Road wheel for a motor-driven toy locomotive, which must double as a gear when the child builds something else.

As a gear it meshes, at module 1 and 20 degrees, with a 12-tooth gear 24 mm away. As a wheel it is pushed onto a cross axle, 4.65 mm over the tips with arms 1.85 mm wide. A side rod, 7.6 mm high, hangs on a 4.65 mm smooth pin with 5.6 mm barbs that snaps into the wheel. The rod must stay at least 2.5 mm off the floor. The wheels on one side have to run a quarter turn ahead of the other side.

There is 8.2 mm between the axle's carrier and the rod. Worst torque is 0.15 N m, with the wheels held and the motor stalled. Four per kit make 80,000 a year; all four places should take the same piece.

The centre distance fixes the teeth: 2 x 24 - 12 = 36, so the wheel is 38 mm across the tips and its axle stands 19 mm above the floor. A long crank keeps the rod's force low. At 12 mm the rod clears the floor by 3.2 mm, and 0.15 N m makes 12.5 N at the pin.

Four crank holes at 90 degrees, in line with the arms of the central cross hole, let one moulding serve both sides. The child sets the quarter turn by choosing a hole. Further round and cross holes, 8 mm from the centre, are there for other models.

Acetal suits teeth and a pin that turns in its joint. At 7.8 mm thick, a solid disc would sink, so pockets from both faces leave a 2 mm web, with 1.2 mm ribs between the bosses. The teeth are straight for the middle 2.4 mm and run off as cones to both faces. The stall torque presses the cross hole's flanks with about 3.5 MPa.

The part in CadQuery (millimetres):

```python
"""Wheel. The crank holes lie on X and Y."""

import math
import cadquery as cq

PITCH = 8
THICK = 7.8  # along a hole
HOLE = 4.85
RECESS = 6.0
LAND = 6.2  # the plain length of a hole between its two recesses
POCKET_DEEP = 2.9
CROSS, CROSS_ARM, CROSS_LEAD = 4.75, 1.9, 1.0  # free on an axle's tips and on its flanks, which carry the torque
CROSS_GRIP, CROSS_RIB_WIDE, CROSS_RIB_LONG = 4.58, 0.8, 1.5  # two opposite ribs hold the axle: a bush slides at 11 N, a wheel or gear at 22
DRAFT = 0.6
MODULE, PRESSURE_ANGLE, BACKLASH = 1, 20, 0.16
WHEEL_TEETH, WHEEL_RIM, WHEEL_RIB, WHEEL_BOSS, WHEEL_EYE = 36, 29, 1.2, 7, 7.7
CRANK = 12
CROWN = 2.4  # the straight middle of a double bevel tooth
HALF = THICK / 2
SLOPE = math.tan(math.radians(DRAFT))


def turned(points):
    """A solid of revolution about Z, from (radius, z) points."""
    return cq.Workplane("XZ").polyline(points).close().revolve(360, (0, 0), (0, 1))


def polar(r, degrees):
    return (r * math.cos(math.radians(degrees)), r * math.sin(math.radians(degrees)))


def cross(z, across, arm):
    r, side = across / 2, arm / 2
    end = math.sqrt(r**2 - side**2)
    return (
        cq.Workplane("XY", origin=(0, 0, z))
        .moveTo(end, -side)
        .threePointArc((r, 0), (end, side))
        .lineTo(side, side)
        .lineTo(side, end)
        .threePointArc((0, r), (-side, end))
        .lineTo(-side, side)
        .lineTo(-end, side)
        .threePointArc((-r, 0), (-end, -side))
        .lineTo(-side, -side)
        .lineTo(-side, -end)
        .threePointArc((0, -r), (side, -end))
        .lineTo(side, -side)
        .close()
    )


def pin_hole():
    """A round hole along Z, with a recess at each mouth for a pin's collar or barbs."""
    mouth = HOLE / 2 + LAND / 2 * SLOPE
    side = [(mouth, LAND / 2), (RECESS / 2, LAND / 2), (RECESS / 2 + SLOPE, PITCH / 2), (0, PITCH / 2)]
    return turned([*((r, -z) for r, z in reversed(side)), (HOLE / 2, 0), *side])


def cross_ribs(low, high):
    """The two ribs in the ends of a cross hole's arms on Y, ramped off at their sides and beyond low and high."""
    crest, root, ramp = CROSS_GRIP / 2, CROSS_GRIP / 2 + 0.4, 1
    side, edge = CROSS_RIB_WIDE / 2, math.sqrt(crest**2 - (CROSS_RIB_WIDE / 2) ** 2)
    wedges = (
        cq.Workplane("XY")
        .polyline([(0, edge - side / 2), (side + ramp, edge + ramp / 2), (-side - ramp, edge + ramp / 2)])
        .close()
        .extrude(PITCH, both=True)
        .mirror("XZ", union=True)
    )
    return turned([(root, low - ramp), (root, high + ramp), (crest, high), (crest, low)]).intersect(wedges)


def cross_hole():
    """A cross hole along Z with a lead-in at each mouth."""
    inner = HALF - CROSS_LEAD
    sections = [cross(inner, CROSS, CROSS_ARM), cross(HALF, CROSS + 0.35, CROSS_ARM + 0.3)]
    lead = cq.Workplane(obj=cq.Solid.makeLoft([section.val() for section in sections], True))
    return (
        cross(-inner, CROSS, CROSS_ARM)
        .extrude(2 * inner)
        .union(lead)
        .union(lead.mirror("XY"))
        .cut(cross_ribs(-CROSS_RIB_LONG / 2, CROSS_RIB_LONG / 2))
    )


def toothed(z, count, flank):
    """A gear's outline with a tooth on X. flank: (radius, half angle) at the root, at the pitch and at the tip."""
    outline = cq.Workplane("XY", origin=(0, 0, z)).moveTo(*polar(flank[0][0], -flank[0][1]))
    for n in range(count):
        turn = 360 * n / count
        rise, fall = ([polar(r, turn + way * half) for r, half in flank] for way in (-1, 1))
        if n:
            outline = outline.lineTo(*rise[0])
        outline = outline.threePointArc(rise[1], rise[2]).lineTo(*fall[2]).threePointArc(fall[1], fall[0])
    return outline.close().val()


def half_angle(module, count, r, thinned):
    """Half the angle that an involute tooth takes up at radius r."""
    pressure = math.radians(PRESSURE_ANGLE)
    roll = math.acos(min(1, module * count / 2 * math.cos(pressure) / r))
    return math.degrees((math.pi / 2 - thinned / module) / count + math.tan(pressure) - pressure - math.tan(roll) + roll)


def involute(module, count, thinned, addendum=1.0, dedendum=1.25):
    pitch = module * count / 2
    radii = [pitch - dedendum * module, pitch, pitch + addendum * module]
    return [(r, half_angle(module, count, r, thinned)) for r in radii]


def double_bevel(count, face_scale):
    """Spur teeth in the middle that run off as cones to both faces."""
    middle = involute(MODULE, count, BACKLASH)
    face = [(r * face_scale, half * 0.8) for r, half in middle]
    levels = ((-HALF, face), (-CROWN / 2, middle), (CROWN / 2, middle), (HALF, face))
    return cq.Workplane(obj=cq.Solid.makeLoft([toothed(z, count, flank) for z, flank in levels], True))


cranks = [polar(CRANK, a) for a in (0, 90, 180, 270)]
plain, crossed = [polar(PITCH, a) for a in (135, 315)], [(0, 0), *(polar(PITCH, a) for a in (45, 225))]

pockets = (
    cq.Sketch()
    .circle(WHEEL_RIM / 2)
    .push(crossed)
    .circle(WHEEL_BOSS / 2, mode="s")
    .push(cranks + plain)
    .circle(WHEEL_EYE / 2, mode="s")
)
for a in range(45, 360, 90):
    x, y = polar(PITCH, a)
    for end_x, end_y in ((0, 0), polar(CRANK, a - 45), polar(CRANK, a + 45)):
        length = math.hypot(end_x - x, end_y - y)
        angle = math.degrees(math.atan2(end_y - y, end_x - x))
        pockets = pockets.push([((x + end_x) / 2, (y + end_y) / 2)]).slot(length, WHEEL_RIB, angle, mode="s")
pockets = pockets.reset()

pocket = cq.Workplane("XY", origin=(0, 0, HALF - POCKET_DEEP)).placeSketch(pockets).extrude(POCKET_DEEP)
part = double_bevel(WHEEL_TEETH, 0.935).cut(pocket).cut(pocket.mirror("XY"))

round_cutter = pin_hole()
for x, y in cranks + plain:
    part = part.cut(round_cutter.translate((x, y, 0)))

cross_cutter = cross_hole()
for x, y in crossed:
    part = part.cut(cross_cutter.translate((x, y, 0)))

result = part
```
